Please design the body of a hinged chip test socket. Datum: centre of the circuit board's top face; y rearward, z up, mm.

- Contact block: sits at z 2.5, within 19.4 x 18.2, corners cut away beyond x ±7.45, y ±6.15. Front tongue 11.3 wide to y -10, with a nose of radius 1 at (0, -9.55).
- Locating frame: on the block, z 9.4 to 11, 19.4 x 18.2, corners chamfered by 2.55; the front ones overhang the body from z 10.6 up.
- Through you pass the block's 1.44 pegs at (±8.25, -5.2), 1.6 screws at (±5.6, ±7) clamping block to board, and solder tails within a cross reaching 7.15.
- Hinge pin: 1.5, one end knurled to 1.63, at y 11.6, z 9.3. Lid knuckles fill x ±4.05 to 7.05.
- Open lid: lands at x ±4.4 to 6.9, y 17 to 18.2, z 5.7, with 35 N.
- Shut lid: rests at z 10.3. Two claws outside x ±8.9 pull up at z 7.65, y -9.85 to -9.15, 4 N each.
- Lid spring's leg: pushes rearward at y 11.3, z 4.6, with 1 N.

Range -40 to 105 °C; soldering follows. 10,000 a year.

The body must hold pin, catches and contact block in one relation and survive soldering beside it. Glass-filled PPS does that, and at 10,000 a year it is injection moulded, with side cores for the pin bores and the room under the catches.

A stepped well takes the block, with a keyway for its tongue and nose. A cross-shaped window in the floor passes the tails.

The hinge lugs start at x 7.5, with small pads at 7.15 that leave each knuckle about 0.1 mm of side play. Their bores are 1.56: the plain pin slides through and the 1.63 knurl grips.

Where the open lid lands, two ribs run down to the board, so the 35 N goes straight into it.

At the front corners, ramps lead the claws down to an edge at y -9.85. The niche behind reaches y -8.3, giving the claws room to swing in.

Corner feet and screw standoffs hold the body 0.5 mm off the board, so wash liquid can drain. The lugs are cored from below.

CAD program (CadQuery, mm):

```python
"""Base."""

from math import cos, radians, tan
import cadquery as cq

DRAFT = 0.5
PEGS = [(-8.25, -5.2), (8.25, -5.2)]
BASE_X, FRONT, REAR, FRONT_TOP, REAR_TOP = 11.6, -11.4, 13.2, 10.3, 11
FOOT, FOOT_X, FOOT_Y = 0.5, 6.1, 9.2
LEDGE_Y, LEDGE_Z, NOTCH_Y, NOTCH_Z, LUG_X = -10.3, 9.2, 4.2, 8, 7.5
THRUST_X, THRUST_Y, THRUST_Z = 7.15, (10.2, 12.9), 10.65
WELL_X, WELL_Y, BAY_X, BAY_Y, LUG_R = 10.2, (-7.45, 8.3), 8, (-9.25, 9.9), 0.6
CATCH_X, CATCH_Y, CATCH_Z, RAMP_Y, NICHE_Y, NICHE_Z = 8.75, -9.85, 7.65, -7.9, -8.3, 3.6
EJECTOR_D, LUG_PADS = 2, [(-9.4, 10.5), (9.4, 10.5)]
WELL_Z, LEG_SEAT_X, LEG_SEAT_Z = 2.5, 3.4, 4.3
BASE_CORES, BASE_CORE_Y = [((8.4, 10.4), 6.8), ((4.4, 7.2), 4.7), (3.4, 3.2)], (10.9, 12.1)
SCREW_X = 5.6
SCREW_Y = 7
SCREW_HOLE = 1.9
STANDOFF_D = 3.6
TONGUE_X, TONGUE_Y, KEY_Y, KEY_R = 5.65, -10, -9.55, 1
BANK_W = 4
BANK_L = 8.35
PEG_D = 1.44
HINGE_Y, HINGE_Z, OPEN = 11.6, 9.3, 100
PIN_FIT = 1.56
HEEL_Z, STOP_X, STOP_L = 16.4, (4.4, 6.9), 1.2  # the open lid's stop
KNUCKLE_R = 2.1  # of the lid's knuckles; places the heel that lands on the stop
WIRE = 0.4
COIL_R = 1.1
BASE_LEG_LEAN = 20
LID_REAR = 9.95
LID_Z = 11.7


def span(size):
    """One size is a half width; two limits are kept as given."""
    return size if isinstance(size, tuple) else (-size, size)


def block(x, y, z, r=0):
    """A rectangular boss or pocket with corner radius r, symmetric in x, drafted so that it narrows from z[0] to z[1]."""
    (x0, x1), (y0, y1) = span(x), span(y)
    plan = cq.Sketch().rect(x1 - x0, y1 - y0)
    if r:
        plan = plan.vertices().fillet(r).reset()
    feature = (
        cq.Workplane("XY", origin=((x0 + x1) / 2, (y0 + y1) / 2, z[0]))
        .placeSketch(plan)
        .extrude(z[1] - z[0], taper=DRAFT)
    )
    return feature.mirror("YZ", union=True) if isinstance(x, tuple) else feature


def across(x, outline):
    """A side outline of (y, z) points, extruded across x."""
    x0, x1 = span(x)
    side = cq.Workplane("YZ", origin=(x0, 0, 0)).polyline(outline).close().extrude(x1 - x0)
    return side.mirror("YZ", union=True) if isinstance(x, tuple) else side


def rounds(places, d, z):
    """Upright pegs or holes from z[0] up to z[1]."""
    return cq.Workplane("XY", origin=(0, 0, z[0])).pushPoints(places).circle(d / 2).extrude(z[1] - z[0])


def corners(x, y):
    return [(-x, -y), (x, -y), (x, y), (-x, y)]


SCREWS = corners(SCREW_X, SCREW_Y)
SWING = cq.Location((0, HINGE_Y, HINGE_Z), (1, 0, 0), -OPEN) * cq.Location((0, -HINGE_Y, -HINGE_Z))
NICHE = [(NICHE_Y, CATCH_Z), (NICHE_Y, NICHE_Z), (FRONT - 1, NICHE_Z)]
HEEL_Y = LID_REAR + 2 * KNUCKLE_R

near, far = [
    cq.Vector((SWING * cq.Location((0, HEEL_Y - (z - LID_Z) * tan(radians(DRAFT)), z))).toTuple()[0])
    for z in (HEEL_Z - STOP_L, HEEL_Z)
]
lean = radians(BASE_LEG_LEAN)
leg_seat = [(HINGE_Y + (COIL_R + WIRE / 2) / cos(lean) - (HINGE_Z - z) * tan(lean), z) for z in (LEG_SEAT_Z, HINGE_Z)]

base = block(BASE_X, (FRONT, REAR), (FOOT, REAR_TOP)).edges(">Z").edges(">Y").fillet(1)
for y in ((FRONT, -FOOT_Y), (FOOT_Y, REAR)):
    base = base.union(block((FOOT_X, BASE_X), y, (FOOT, 0)))

# stepped front, finger notches, and the gap between the hinge lugs
base = (
    base.cut(block(BASE_X + 1, (FRONT - 1, 0), (REAR_TOP, FRONT_TOP)))
    .cut(block(BASE_X + 1, (FRONT - 1, LEDGE_Y), (REAR_TOP, LEDGE_Z)))
    .cut(block(TONGUE_X + 0.2, (FRONT - 1, 0), (REAR_TOP, LEDGE_Z)))
    .cut(block(BASE_X + 1, NOTCH_Y, (REAR_TOP, NOTCH_Z)))
    .cut(block(LUG_X, (0, REAR + 1), (REAR_TOP, near.z)))
    .union(block((THRUST_X, LUG_X + 0.1), THRUST_Y, (near.z, THRUST_Z)))  # pads on the lugs locate the lid sideways
)

# two ribs, standing on the board, stop the open lid well away from its pin
base = (
    base.union(block(STOP_X, (HINGE_Y, far.y), (FOOT, near.z)))
    .union(block(STOP_X, (near.y, far.y), (FOOT, 0)))
    .cut(across(STOP_X, [(near.y, near.z), (far.y, far.z), (far.y, near.z)]))
)

# well for the contact block, with its keyway
base = base.cut(block(WELL_X, WELL_Y, (REAR_TOP, WELL_Z), r=0.3)).cut(block(BAY_X, BAY_Y, (REAR_TOP, WELL_Z), r=0.3))
left, right = [
    cq.selectors.NearestToPointSelector((x, WELL_Y[1], (WELL_Z + REAR_TOP) / 2)) for x in (-BAY_X, BAY_X)
]
base = base.edges(left + right).fillet(LUG_R)  # the lugs clear the frame's corners
base = base.cut(block(TONGUE_X + 0.2, (TONGUE_Y - 0.15, 0), (REAR_TOP, WELL_Z)))
keyway = cq.Solid.makeCone(KEY_R + 0.1, KEY_R + 0.2, REAR_TOP - WELL_Z, pnt=cq.Vector(0, KEY_Y, WELL_Z))
base = base.cut(cq.Workplane(obj=keyway))

# ramped catches for the latch's claws
catch = [(RAMP_Y, FRONT_TOP), (CATCH_Y, CATCH_Z + 0.2), (CATCH_Y, CATCH_Z), *NICHE, (FRONT - 1, FRONT_TOP)]
base = base.cut(across((CATCH_X, BASE_X + 1), catch))
pin_bore = cq.Workplane("YZ", origin=(0, HINGE_Y, HINGE_Z)).circle(PIN_FIT / 2).extrude(BASE_X, both=True)
base = base.cut(pin_bore).cut(rounds(LUG_PADS, EJECTOR_D, (REAR_TOP - 0.1, REAR_TOP)))

# seat of the lid spring's leg, window for the tails, standoffs and holes for screws and pegs, and coring
base = (
    base.cut(across(LEG_SEAT_X, [*leg_seat, (0, HINGE_Z), (0, LEG_SEAT_Z)]))
    .cut(block(BANK_W - 0.4, BANK_L - 0.9, (WELL_Z, FOOT), r=0.3))
    .cut(block(BANK_L - 0.9, BANK_W - 0.4, (WELL_Z, FOOT), r=0.3))
    .union(rounds(SCREWS, STANDOFF_D, (0, FOOT)))
    .cut(rounds(SCREWS, SCREW_HOLE, (0, WELL_Z)))
    .cut(rounds(PEGS, PEG_D + 0.16, (0, WELL_Z)))
)
for x, top in BASE_CORES:
    base = base.cut(block(x, BASE_CORE_Y, (0, top), r=0.4))

result = base
```
